- Keeps a rolling cable conduit from wandering off the front of a shelf while a carriage tows it to and fro.
- Datum: x from the machine's middle, y back from its front, z up from the bench.
- Shelf: 3 mm steel, top at z = 160, flat from y = 317 backward.
- The conduit is 7.5 mm thick with its axis at z = 167. Its front leg lies at y = 337. It occupies x = -560 to 536 over the full travel.
- The towed conduit holder's front is at y = 330, and its bracket passes overhead with the underside at z = 175.
- End plate at x = -580.
- Only the conduit's light side push; dry, some solvent vapour. 200 needed yearly.

The conduit needs a low, smooth wall and no more. A folded angle of 1.5 mm DC01 gives that, laser cut, bent once and spot welded to the steel shelf, so it has no holes or screw heads to catch the conduit.

The upright's rear face is at y = 328.5, 1.5 mm clear of the moving holder. Its top at z = 171 is just above the conduit's top and 4 mm under the bracket.

The foot is 11 mm wide and points forward, away from the conduit, which therefore rolls on the bare shelf. It ends at y = 317.5, where the shelf is still flat for welding. The fence is 1,090 mm long, from x = -570 to 520. The last 16 mm before the holder are left free, since the holder guides the conduit there.

The model, in FreeCAD:

```python
"""Fence."""

import math

import FreeCAD as App
import Part
from FreeCAD import Vector

WIDTH = 1180
END_T = 10
INNER = WIDTH / 2 - END_T
SHEET = 1.5
STATIONS = 14
PITCH = 80
STATION_X = [(n - (STATIONS - 1) / 2) * PITCH for n in range(STATIONS)]
DRYER_X = STATION_X[-1]
SHELF_Z = 160
LOOP_Y = 337
HOLDER = 14

y = LOOP_Y - HOLDER / 2 - 1.5
start = 10 - INNER
bend = 2 * SHEET  # outside radius, leaving an inside radius of SHEET


def point(dy, dz):
    """Point of the profile, measured from its outside corner."""
    return Vector(start, y + dy, SHELF_Z + dz)


def bend_middle(radius):
    """Middle of a bend's arc."""
    d = radius * math.sqrt(0.5)
    return point(-bend + d, bend - d)


profile = Part.Wire([
    Part.LineSegment(point(-11, 0), point(-bend, 0)).toShape(),
    Part.Arc(point(-bend, 0), bend_middle(bend), point(0, bend)).toShape(),
    Part.LineSegment(point(0, bend), point(0, 11)).toShape(),
    Part.LineSegment(point(0, 11), point(-SHEET, 11)).toShape(),
    Part.LineSegment(point(-SHEET, 11), point(-SHEET, bend)).toShape(),
    Part.Arc(point(-SHEET, bend), bend_middle(SHEET), point(-bend, SHEET)).toShape(),
    Part.LineSegment(point(-bend, SHEET), point(-11, SHEET)).toShape(),
    Part.LineSegment(point(-11, SHEET), point(-11, 0)).toShape(),
])

result = Part.Face(profile).extrude(Vector(DRYER_X - start, 0, 0))
Part.show(result)
```
